A 141 g toy robot runs on two endless tracks, so we need 200,000 a year. Children lay each one by hand round a rear sprocket and a front wheel whose axles are 72 mm apart; a third wheel rests on the lower run.

All wheels have a radius of 15 mm (the sprocket's inner rim 14), are 12 mm wide and have a middle groove 4.6 mm wide, down to a radius of 11.8 mm. The sprocket has 16 teeth in that groove, 2.6 mm thick at the bottom and 2.0 mm at the rim; they reach from 2.3 mm inside the track's middle to 1.3 mm outside it. The axles must stand 17 mm above the floor. A fixed rib passes 6.8 mm inboard of the track's middle.

There is no tensioner. At stall, one track may pull 5.4 N. It must grip smooth floors and stay on its wheels.

Grip and stretch both call for a rubbery material, and TPE can be injection moulded as a closed loop. I mould it in the oval in which it runs, with 71.2 mm between the bends. On axles 72 mm apart it is stretched by 1.6 mm in about 240, or 0.7 %, which replaces a tensioner.

The band is 1 mm thick and 12 mm wide. At 5.4 N it carries 5.4 / 12 = 0.45 MPa. Forty ribs, 1 mm high, give the tread and bring the axles to 17 mm.

Forty horns on the inside, at a pitch of 6 mm, match the 16 teeth. They are 3.8 mm wide in the 4.6 mm groove, so they guide the track as well as pull it. A height of 2.7 mm leaves 0.5 mm to the groove's bottom. They taper from 2.6 to 0.9 mm, so they enter between the teeth easily.

The model, in CadQuery:

```python
"""Track."""

import math
import cadquery as cq

WHEEL_R = 15
WHEEL_W = 12
BAND, RIB_H, RIB_W = 1, 1, 1.7
REAR_Y = 17
FRONT_Y = -55
WHEELBASE = REAR_Y - FRONT_Y
TRACK_RIBS, TRACK_LAG = 40, 0.5
TRACK_STRETCH = 0.8  # the loop is moulded so much shorter than the wheelbase
TRACK_SPAN = WHEELBASE - TRACK_STRETCH
HORN_H, HORN_FOOT, HORN_TIP, HORN_W = 2.7, 2.6, 0.9, 3.8


def track_places():
    """A place on the band's inner face for each rib: x along the band, y outward. The centre of its rear bend is the origin."""
    bend = WHEEL_R + BAND / 2  # the ribs are evenly spaced along the middle of the band, at the sprocket's pitch
    run = TRACK_SPAN + math.pi * bend
    places = []
    for k in range(TRACK_RIBS):
        half, s = divmod((k * 2 * run / TRACK_RIBS - TRACK_LAG) % (2 * run), run)
        turn = math.degrees(max(s - TRACK_SPAN, 0) / bend)
        on_top = cq.Location((-min(s, TRACK_SPAN), 0, 0), (0, 0, 1), turn) * cq.Location((0, WHEEL_R, 0))
        places.append(cq.Location((-TRACK_SPAN, 0, 0), (0, 0, 1), 180) * on_top if half else on_top)
    return places


def along_track(body):
    return cq.Workplane("XY").pushPoints(track_places()).eachpoint(lambda place: body.val().moved(place))


rib = (
    cq.Workplane("XY")
    .box(RIB_W, RIB_H + 0.8, WHEEL_W)
    .edges("|Z")
    .fillet(0.45)
    .translate((0, BAND + RIB_H - (RIB_H + 0.8) / 2, 0))
)

# horns: they run in the wheels' grooves, and the sprocket pulls on them
horn = (
    cq.Workplane("XY")
    .polyline([
        (-HORN_FOOT / 2, 0.3),
        (-HORN_FOOT / 2, -0.3),
        (-HORN_TIP / 2, -HORN_H),
        (HORN_TIP / 2, -HORN_H),
        (HORN_FOOT / 2, -0.3),
        (HORN_FOOT / 2, 0.3),
    ])
    .close()
    .extrude(HORN_W / 2, both=True)
)

# moulded in the oval in which it runs, not as a ring
track = (
    cq.Workplane("XY")
    .center(-TRACK_SPAN / 2, 0)
    .slot2D(TRACK_SPAN + 2 * (WHEEL_R + BAND), 2 * (WHEEL_R + BAND))
    .slot2D(TRACK_SPAN + 2 * WHEEL_R, 2 * WHEEL_R)
    .extrude(WHEEL_W / 2, both=True)
    .union(along_track(rib))
    .union(along_track(horn))
)

result = track
```
